Between a camera head's roll shaft and its tilting ball, this part is the frame. Distances run forward from the shaft's flange, which has a 19 mm bore and four M3 threads on a 36 mm circle. The ball, of 66 mm radius and 84 wide, tilts about an axis 105 mm ahead. It hangs between two arms that bolt to faces 47 mm either side of the roll axis, each with M3 screws 44 ahead, 8 above and below, and 3 mm dowels 55 ahead, 9 above and below. A spring pushes the arms apart with 10 N. A hood of 70.5 mm inner radius fits over the front. Its rim crosses the roll axis 15 ahead and slants 17 degrees, top forward, and two 2.2 mm tapping screws hold it 7.7 ahead, 10 degrees either side of the bottom. A circuit board on a 30.5 mm square of screws needs a 78 mm square cover, 16 ahead, against rain. Four screws on an 84 mm circle behind must stay reachable. Landing loads the ball with 150 N. Sixty a year.

One sintered PA12 piece can be cone, bracket and housing together, and keeps the arms in line with the shaft. A 4 mm back plate bolts to the shaft, and a thin cone with six outer ribs opens to a slanted flange for the hood.

Two cheeks, 35 mm high, run forward to the arms. They are 7 mm thick and thin to 4 at the dowels. Each takes 75 N in a landing, 50 mm ahead of the dowels, which gives about 5 MPa there. The spring is the subtler load, as it spreads the cheeks and loosens the tilt bearings. Two ties across the gap, 2 mm behind the ball, and two 3 mm gussets on each cheek hold them.

Printed holes aren't true enough for the dowels, so these are reamed in a jig that stands on the shaft. Printed at the full 3 mm, they would leave the reamer nothing to true, so they are printed at 2.5 mm, which gives it 0.25 mm all round. Inside, a raised rim carries the cover's seal, and 7 mm holes let a driver reach the screws behind.

CAD program (FreeCAD, mm):

```python
"""Neck. x runs forward, y to the left and z up; the face of the shaft's flange is at x = -177, and the roll axis at y = 0, z = -49."""

import math
import FreeCAD as App
import Part
from FreeCAD import Vector

SIDES = (1, -1)  # left, right
INSERT_HOLE, M3_CLEAR, PILOT = 4, 3.4, 1.8  # for an M3 heat-set insert, an M3 screw, a 2.2 tapping screw
HEAD_Z, COLLAR_X, BALL_X, HOOD_R, HOOD_WALL = -49, -178, -72, 72, 1.5
RIM_X, RIM_SLANT, NECK_RIBS, NECK_RIB_W, NECK_BACK = -162, 0.31, 6, 14, 4
ARM_Y = 47
ARM_TAIL = (66, 26, 4)
ARM_SCREWS = [(-61, -8), (-61, 8)]
ARM_DOWELS, DOWEL, CHEEK = [(-50, -9), (-50, 9)], (3, 12), (7, 4)  # the dowels stand proud, to be drawn; the cheek's thickness at screws and dowels
REAMING = 0.5  # the dowels' holes are printed this much smaller, and reamed to size in a jig
GUSSET, GUSSET_GAP, GUSSET_END = 3, 4.5, (-50, 8)  # two brace each cheek to the neck's cone: thickness, room beside the arm for the driver, front end and height there
TIE_X, TIE_Z = (-76, -68), (5, 11)  # two ties behind the ball hold the cheeks together against the wave spring
NECK_COVER = (78, 11, 1.5)
COVER_SEAL = (2, 1.3, 3)
COVER_POST = 30
GIMBAL_T, CHIP, GAP_PAD = 1.6, (22, 3), (3, 2.4)  # the gimbal board's thickness; its chip: side, height; the thermal pad on that, free and fitted
COLLAR_PCD = 84
SHAFT_PCD = 36
GIMBAL_HOLES = 30.5


def block(xs, ys, zs):
    return Part.makeBox(*(max(v) - min(v) for v in (xs, ys, zs)), Vector(min(xs), min(ys), min(zs)))


def peg(seat, d, z0, z1):
    """A cylinder on a seat, which is a point and the way out of it."""
    point, way = seat
    return Part.makeCylinder(d / 2, z1 - z0, point + way * z0, way)


def along_x(x, y, z, way=1):
    return Vector(x, y, z), Vector(way, 0, 0)


def along_y(x, y, z, way=1):
    return Vector(x, y, z), Vector(0, way, 0)


def circle_of(pcd, count, start=0):
    return [(pcd / 2 * math.cos(a), pcd / 2 * math.sin(a)) for a in (math.radians(start + 360 * k / count) for k in range(count))]


def grid_of(width, height):
    return [(x * width / 2, y * height / 2) for x in (-1, 1) for y in (-1, 1)]


def both(solids):
    return [*solids, *(s.mirror(Vector(0, 0, 0), Vector(0, 1, 0)) for s in solids)]


def slanted(x, radius, joint=None, slant=RIM_SLANT):
    """A circle about the roll axis, cut on the slant of the hood's rim. With a joint, it is two arcs that meet at that height from the axis."""
    ellipse = Part.Ellipse(Vector(0, 0, 0), radius * math.hypot(1, slant), radius)
    if joint is None:
        edges = [ellipse.toShape()]
    else:
        a = math.acos(joint / radius)
        edges = [ellipse.toShape(a, 2 * math.pi - a), ellipse.toShape(2 * math.pi - a, 2 * math.pi + a)]
    wire = Part.Wire(edges)
    turn = App.Rotation(Vector(slant, 0, 1), Vector(0, -1, 0), Vector(1, 0, -slant), "ZXY")
    wire.Placement = App.Placement(Vector(x, 0, HEAD_Z), turn)
    return wire


def cone(x0, r0, x1, r1, joint=None):
    return Part.makeLoft([slanted(x0, r0, joint, 0), slanted(x1, r1, joint)], True, True)


def disc(x, radius, length, joint=None):
    return Part.Face(slanted(x, radius, joint)).extrude(Vector(length, 0, 0))


def hood_seats():
    """Two screws under the head."""
    ways = [Vector(0, side * math.sin(math.radians(10)), -math.cos(math.radians(10))) for side in SIDES]
    return [(Vector(RIM_X + 15 - RIM_SLANT * HOOD_R, 0, HEAD_Z) + way * (HOOD_R - 0.2), way) for way in ways]


def neck_cover_seats():
    return [along_x(COVER_UNDERSIDE + NECK_COVER[2], y, HEAD_Z + z) for y, z in circle_of(2 * COVER_POST, 2, 90)]


def neck_rim_block(x0, x1, inset):
    side, corner = NECK_COVER[0] / 2 - inset, NECK_COVER[1] - inset
    box = block((x0, x1), (-side, side), (HEAD_Z - side, HEAD_Z + side))
    return box.makeFillet(corner, [e for e in box.Edges if e.BoundBox.XLength > 1])


def dowel_seats():
    return [along_y(BALL_X + x, side * ARM_Y, HEAD_Z + z, side) for side in SIDES for x, z in ARM_DOWELS]


GIMBAL_BOARD = COLLAR_X + 10
CHIP_TOP = GIMBAL_BOARD + GIMBAL_T + CHIP[1]
COVER_UNDERSIDE = CHIP_TOP + GAP_PAD[1]
NECK_RIM = COVER_UNDERSIDE - COVER_SEAL[1]

back, flange, fit = COLLAR_X + 1, RIM_X + 9, HOOD_R - HOOD_WALL - 0.2
face, rim = along_x(back, 0, HEAD_Z), NECK_RIM
inner, half = ARM_Y - CHEEK[0], ARM_TAIL[1] / 2 + GUSSET_GAP  # a cheek's inner face, and half its width
step, front = BALL_X + ARM_SCREWS[0][0] + 6, BALL_X + GUSSET_END[0]

bar = block((back, back + 60), (-80, 80), (HEAD_Z - NECK_RIB_W / 2, HEAD_Z + NECK_RIB_W / 2))
bars = [bar.rotated(Vector(back, 0, HEAD_Z), Vector(1, 0, 0), 360 * k / NECK_RIBS) for k in range(NECK_RIBS // 2)]
ribs = bars[0].multiFuse(bars[1:]).removeSplitter().common(cone(back, 53, flange + 0.5, fit - 0.4))

# the gussets end within the cone's wall, and clear of the hood
room = [cone(back + 1, 51.6, flange + 0.5, 63.8), disc(flange + 1, fit - 0.8, 60)]
outline = [(back, inner), (step, inner), (step, ARM_Y - CHEEK[1]), (front, ARM_Y - CHEEK[1]), (front, ARM_Y + GUSSET_END[1]), (flange + 10, fit - 3), (back, fit - 3)]
plates = []
for way in SIDES:
    z = HEAD_Z + way * (half + GUSSET / 2) - GUSSET / 2
    profile = Part.makePolygon([Vector(x, y, z) for x, y in outline + outline[:1]])
    plates.append(Part.Face(profile).extrude(Vector(0, 0, GUSSET)))
gussets = [solid for plate in both(plates) for part in room for solid in plate.common(part).Solids]

neck = cone(back, 52, flange + 1, 64.5, joint=0).multiFuse([ribs, disc(flange, fit, 10)])
neck = neck.cut([cone(back + NECK_BACK, 51, flange + 3, 63), disc(flange + 2.5, fit - 1.6, 10, joint=-(half + GUSSET / 2))])

parts = [peg(face, 18.7, -3, 0), *(peg(seat, 7, -8, -2.4) for seat in hood_seats())]
for thickness, reach in zip(CHEEK, (step, BALL_X + ARM_DOWELS[0][0] + 4)):
    parts += both([block((back + 1, reach), (ARM_Y - thickness, ARM_Y), (HEAD_Z - half, HEAD_Z + half))])
parts += gussets
parts += [block([BALL_X + x for x in TIE_X], (-inner, inner), [HEAD_Z + way * z for z in TIE_Z]) for way in SIDES]
parts.append(neck_rim_block(back + 1, rim, 0).cut(neck_rim_block(back + 1, rim, COVER_SEAL[2])))  # the rim under the cover's seal
parts += both([block((back + 1, rim), (NECK_COVER[0] / 2, inner), (HEAD_Z - half - GUSSET, HEAD_Z + half + GUSSET))])
parts += [peg(seat, 6, back + 1 - seat[0].x, -NECK_COVER[2]) for seat in neck_cover_seats()]
parts += [peg(along_x(back, y, HEAD_Z + z), 5.5, 1, 9) for y, z in grid_of(GIMBAL_HOLES, GIMBAL_HOLES)]
neck = neck.multiFuse(parts).removeSplitter()

through = NECK_BACK + 1
holes = [peg(face, 14, -through, through)]
holes += [peg(along_x(back, y, HEAD_Z + z), M3_CLEAR, -through, through) for y, z in circle_of(SHAFT_PCD, 4)]
holes += [peg(along_x(back, y, HEAD_Z + z), 7, -through, through) for y, z in circle_of(COLLAR_PCD, 4, 45)]  # the four screws behind are worked through these
holes += [peg(along_x(back + 9, y, HEAD_Z + z), PILOT, -7, 1) for y, z in grid_of(GIMBAL_HOLES, GIMBAL_HOLES)]
holes += [peg(along_y(BALL_X + x, side * ARM_Y, HEAD_Z + z, side), INSERT_HOLE, -5.5, 1) for x, z in ARM_SCREWS for side in SIDES]
holes += [peg(seat, PILOT, -9, 0) for seat in hood_seats() + neck_cover_seats()]
holes += [peg(seat, DOWEL[0] - REAMING, -CHEEK[1] - 0.5, 1) for seat in dowel_seats()]

result = neck.cut(holes)
Part.show(result)
```
